Design the lid of a motor controller. Datum: the middle of the body's rim, 41 x 64 with 2 mm corners; y is up, z outward.
- Body: M2.5 threads at x = ±17.3, y = ±29.
- Two M12 panel plugs at x = ±10.3, y = 19. Each has a 14 mm flange, 1.6 thick with flats 12.6 apart, that bears on the lid from inside at z = 8.2. A 14 x 3 ring nut holds it from outside. The thread ends at z = 23.4, and the cable's nut needs 10 mm of it. A cable may be tugged with 100 N or twisted.
- A board's top lies at z = 2.4. The board is 1.6 thick and 35.4 x 58.4 about the datum, so it stands inside the lid's walls; its corners are cut back to 4.6 mm from the screws' axes. Below the plugs it carries six lamps at x = 11.4, from y = -25.9 at 4.9 pitch, and a five-step scale at x = 16, from y = -21.5 at 4 pitch. A clear insert, 1 mm thick, goes between, with 1 mm left for the lamps.

Indoors, IP40. 6,000 a year.

The lid takes the cables' pull, so it is metal: die-cast A380 with all windows cast in, then drilled for its screws and painted.

It has two levels. Over the lamps a 2 mm panel has its inner face at z = 4.4, which leaves the insert and the lamps their 2 mm. Over the plugs a hood rises to z = 12.4, which leaves 10.7 mm of thread above the ring nut for the cable's nut.

The hood's roof is 4.2 mm thick. Seats 2.7 mm deep sink the ring nuts almost flush and leave 1.5 mm between nut and flange. 100 N shears that at about 100 / (π × 12.5 × 1.5) = 1.7 MPa. Ribs inside stand 0.1 mm from the flanges' flats and stop the plugs from turning.

The screws sit in open corner pockets, 3 mm deep. The lamp windows narrow outward by 4 degrees, so they draw with the core.

The model, in CadQuery:

```python
"""Controller lid. The body's rim, z = 0 in the brief, lies at z = 17.2 here."""

import math
import cadquery as cq

box_w = 41
box_h = 64
seam_z, panel_z, hood_z, hood_y, box_wall = 17.2, 23.6, 29.6, 10.3, 2.2
lid_screw_x, lid_screw_y, lid_seat = 17.3, 29, 3
plug_x = 10.3
plug_y = 19
plug_collar = 14
roof_t = 4.2
nut_seat = 2.7
plug_flange_t = 1.6
plug_flats = 12.6
lamp_x, lamp_y, lamp_pitch, lamp_d = 11.4, -25.9, 4.9, 2.8
scale_x, scale_y, scale_pitch, scale_l, scale_w = 16, -13.5, 4, 2.5, 1.6
plugs = [(x, plug_y) for x in (-plug_x, plug_x)]
lamps = [(lamp_x, lamp_y + k * lamp_pitch) for k in range(6)]
levels = [(scale_x, scale_y + k * scale_pitch) for k in range(-2, 3)]
lid_screws = [(x, y) for y in (-lid_screw_y, lid_screw_y) for x in (-lid_screw_x, lid_screw_x)]


def level(z, way=1):
    """A level sketch plane that faces up, or down with its v along -y."""
    return cq.Workplane(cq.Plane(origin=(0, 0, z), xDir=(1, 0, 0), normal=(0, 0, way)))


def span(u0, u1, v0, v1, r):
    """A rounded rectangle between limits."""
    return (
        cq.Sketch()
        .push([((u0 + u1) / 2, (v0 + v1) / 2)])
        .rect(abs(u1 - u0), abs(v1 - v0))
        .reset()
        .vertices()
        .fillet(r)
    )


box_draft, box_corner = 1.3, 2


def lid_shape(inset):
    """The lid's outside, or with an inset the room inside it: a flat panel, and a hood that blends up to the plugs."""
    panel, hood, flank = panel_z - inset, hood_z - (roof_t if inset else 0), 35
    reach = (hood - panel) * math.tan(math.radians(flank))
    x = box_w / 2 + 0.5 + reach - inset / 2
    rise = (
        level(panel)
        .placeSketch(span(-x, x, hood_y - reach + inset / 2, box_h, 9 + reach - inset / 2))
        .extrude(hood - panel, taper=flank)
    )
    foot = cq.selectors.BoxSelector(
        (1 - box_w, -1, panel - 0.01), (box_w - 1, box_h + 1, panel + 0.01)
    )
    form = (
        level(seam_z)
        .center(0, box_h / 2)
        .rect(2 * box_w, 3 * box_h)
        .extrude(panel - seam_z)
        .union(rise)
        .edges(foot)
        .fillet(4 + inset)
        .edges(">Z")
        .fillet(1)
    )
    if inset:
        plan = (
            cq.Sketch()
            .rect(box_w - 2 * box_wall, box_h - 2 * box_wall)
            .push(lid_screws)
            .circle(4.1, mode="s")
            .reset()
            .clean()
            .vertices()
            .fillet(1)
        )
    else:
        plan = cq.Sketch().rect(box_w, box_h).vertices().fillet(box_corner)
    return form.intersect(
        level(seam_z)
        .placeSketch(plan)
        .extrude(hood - seam_z + 1, taper=2.7 if inset else box_draft)
    )


lid_t = 2
lid_seats = [(x, y, (hood_z if y > 0 else panel_z) - lid_seat) for x, y in lid_screws]
roof_inside = hood_z - roof_t


def cast_controller_lid():
    lid = lid_shape(0).cut(lid_shape(lid_t))
    for x, y, z in lid_seats:  # the screws sit in open corner pockets
        pocket = span(x - math.copysign(2.9, x), x * 1.5, math.copysign(2.9, y) - y, -y * 1.3, 2.9)
        lid = lid.cut(level(z + lid_seat, -1).placeSketch(pocket).extrude(lid_seat, taper=4))
    for s in (-1, 1):  # ribs that keep the plugs from turning
        rib = span(s * 1.5, s * (plug_x - plug_flats / 2 - 0.1), -plug_y - 4.5, -plug_y + 4.5, 0.8)
        lid = lid.union(level(roof_inside + 0.2, -1).placeSketch(rib).extrude(plug_flange_t, taper=4))
    lid = (
        lid.cut(level(roof_inside - 1).pushPoints(plugs).circle(12.6 / 2).extrude(roof_t + 1, taper=3))
        .cut(
            level(hood_z, -1)
            .pushPoints([(x, -y) for x, y in plugs])
            .circle((plug_collar + 0.7) / 2)
            .extrude(nut_seat, taper=4)
        )
        .cut(level(panel_z - lid_t).pushPoints(lamps).circle((lamp_d + 0.3) / 2).extrude(lid_t, taper=4))
    )
    w, h = scale_w + 0.3, scale_l + 0.3
    for x, y in levels:  # the bars between the five windows are the scale's ticks
        window = span(x - w / 2, x + w / 2, y - h / 2, y + h / 2, 0.6)
        lid = lid.cut(level(panel_z - lid_t).placeSketch(window).extrude(lid_t, taper=4))
    return lid


casting = cast_controller_lid()
lid = casting.cut(level(seam_z).pushPoints(lid_screws).circle(2.9 / 2).extrude(hood_z - seam_z))

result = lid
```
